Two radio beams leave a closed sensor head through holes in its steel floor. Each hole needs a cover that keeps out dust and cleaning fluid but lets the wave through: 122 GHz, 2.46 mm wavelength, about 48 mm wide, arriving 23 to 24 degrees off square.

- The floor's hole is 58 mm in diameter.
- The cover lies on the floor's inner side, under a clamping ring of 84 mm outside and 58 mm inside diameter.
- Three M4 screws pass through floor and cover into the ring, on a radius of 35.5 mm, 120 degrees apart.
- The centre of the neighbouring hole is 88 mm away.
- The only load is a cloth pressing from below.

Fifty a year.

What the wave sees matters most. PTFE absorbs little at this frequency and has an index of about 1.43, so each face reflects some 3 % (0.43² / 2.43²). Acrylic, at about 1.6, would reflect over 5 %. PTFE also shrugs off solvents, and coating does not stick to it.

I cut the discs from 2 mm sheet. They are 84 mm across, like the ring, and stay 4 mm clear of the neighbour. That leaves a 13 mm wide land around the opening to seal on. The three 4.5 mm holes sit in the middle of the land, with 4.25 mm of material on either side.

PTFE creeps under a screw head, so it depends on the ring to spread the load; the screws should be checked after the first weeks. The 2 mm thickness is not tuned to the wavelength, and its effect is constant, so a zero reading removes it.

The part in CadQuery (millimetres):

```python
"""Antenna window."""

import cadquery as cq

CLEAR = {3: 3.4, 4: 4.5, 5: 5.5, 6: 6.6, 8: 9, 10: 11}  # ISO 273 medium

WINDOW_D, WINDOW_T = 84, 2

t = WINDOW_T
hole = CLEAR[4]

result = (
    cq.Workplane("XY")
    .circle(WINDOW_D / 2)
    .extrude(t)
    .faces(">Z")
    .workplane()
    .polarArray(35.5, 90, 360, 3)
    .hole(hole)
)
```
